Please design the piece that hangs a thigh arm under the hip joint of a wearable lifting aid. It must suit both sides; 600 a year.

Coordinates are forward and up from the hip axis, in mm. Two 3 mm plates, 23 mm apart, come down from the hip and hold this piece between them. They have clearance holes for M5 at (12, -55) and (52, -58), and 5 mm pin holes at (11, -64) and (53, -40). The hip pulley turns with them; its foot reaches down to -47 and forward to 45.1.

The arm's knuckle swings sideways on a fore-and-aft axis at -84. It needs a gap from 2 to 40 and a flat stop at -72. Its pin is a shoulder screw, 8 x 55 mm with a 9 mm M6 thread. A 2 mm return spring needs an anchor in the stop's face, 26.5 forward and 8 mm to either side of the axis.

The plates bring 62.5 N m about the hip, and the thigh pad adds a 29 N m twist. Outdoors.

Torque comes in through the two pins, so their spacing governs. They are 48.4 mm apart, and 62.5 N m makes 1,290 N on each before the pad's twist. The front pin lies above the body's top edge at -48. A horn, 14 mm long and 15.5 mm high, rises there to hold it, with the pin in the middle of its length. It clears the pulley's foot by 0.9 mm.

The fork is milled from 6061-T6, 23 mm thick, and painted. M5 threads run right through, for screws from both plates.

Below the web at -72 two lugs hold the swing pin. The rear one is 8 mm thick. The front one is 20 mm: the 8 mm bore ends in it on a flat seat for the shoulder, and the M6 thread follows. One drilling through both lugs keeps them in line.

Spring holes are drilled on both sides of the axis, which makes the piece symmetrical, so it fits either leg. A 14 mm window takes out spare metal.

The model, in CadQuery:

```python
"""Swing fork."""

from math import acos, atan2, degrees
import cadquery as cq

lead_in = 0.4
link_thick = 22
side_gap = 0.5
fork_screws = ((12, -55), (52, -58))
fork_pins = ((11, -64), (53, -40))  # far apart: the outer plate brings them the rope's torque and the couple of the pad's offset
shear_pin = 5  # ISO 8752
fork_top = -48
fork_web = -72
fork_lugs = (-6, 2, 40, 60)
fork_window = (30, -57, 14)
fork_horn = (14, 15.5)  # stands up between the plates, before the hip pulley's foot, and takes the front pin: length, height
fork_round = 10
swing_y = -84
swing_lean = 5
swing_screw = (8, 55, 6, 9)
knuckle_size = 22
knuckle_slot = (14, 10)  # for the spring: width, floor below the axis
spring_wire = 2
spring_mean = 16
spring_turns = 5
spring_pitch = 2.1

half_link = link_thick / 2
half_pack = half_link + side_gap
knuckle_x = (fork_lugs[1] + fork_lugs[2]) / 2
slot_edge = cq.Vector(knuckle_size / 2, knuckle_slot[1])  # the spring's free leg bears on it
spring_coil = spring_turns * 360 + 90 + degrees(atan2(slot_edge.x, slot_edge.y) - acos((spring_mean + spring_wire) / 2 / slot_edge.Length)) - swing_lean
spring_rise = spring_pitch * spring_coil / 360
spring_end = knuckle_x + spring_rise / 2
spring_hole = (2.5, 6)
fork_foot = swing_y - half_pack

rear, gap, front, end = fork_lugs

body = (
    cq.Workplane("XY", origin=(rear, fork_foot, 0))
    .box(end - rear, fork_top - fork_foot, 2 * half_pack, centered=(False, False, True))
    .edges("|X and <Y")
    .fillet(fork_round)
)
horn = cq.Workplane("XY", origin=(end - fork_horn[0], fork_top, 0)).box(
    *fork_horn, 2 * half_pack, centered=(False, False, True)
)
lug_gap = cq.Workplane("XY", origin=(gap, 2 * swing_y, 0)).box(
    front - gap, fork_web - 2 * swing_y, 2 * link_thick, centered=(False, False, True)
)
window = (
    cq.Workplane("XY")
    .center(*fork_window[:2])
    .circle(fork_window[2] / 2)
    .extrude(link_thick, both=True)
)
screw_holes = cq.Workplane("XY").pushPoints(fork_screws).circle(5 / 2).extrude(link_thick, both=True)
pin_holes = cq.Workplane("XY").pushPoints(fork_pins).circle(shear_pin / 2).extrude(link_thick, both=True)

# the shoulder seats on the floor of the wide bore
swing_bore = (
    cq.Workplane("XY", origin=(rear, swing_y, 0))
    .polyline([
        (0, 0),
        (0, swing_screw[0] / 2 + lead_in),
        (lead_in, swing_screw[0] / 2),
        (swing_screw[1], swing_screw[0] / 2),
        (swing_screw[1], swing_screw[2] / 2),
        (end - rear, swing_screw[2] / 2),
        (end - rear, 0),
    ])
    .close()
    .revolve(360, (0, 0, 0), (1, 0, 0))
)
spring_holes = (
    cq.Workplane("XZ", origin=(spring_end, fork_web, 0))
    .pushPoints([(0, spring_mean / 2), (0, -spring_mean / 2)])
    .circle(spring_hole[0] / 2)
    .extrude(-spring_hole[1])
)

result = (
    body.union(horn)
    .cut(lug_gap)
    .cut(window)
    .cut(screw_holes)
    .cut(pin_holes)
    .cut(swing_bore)
    .cut(spring_holes)
)
```
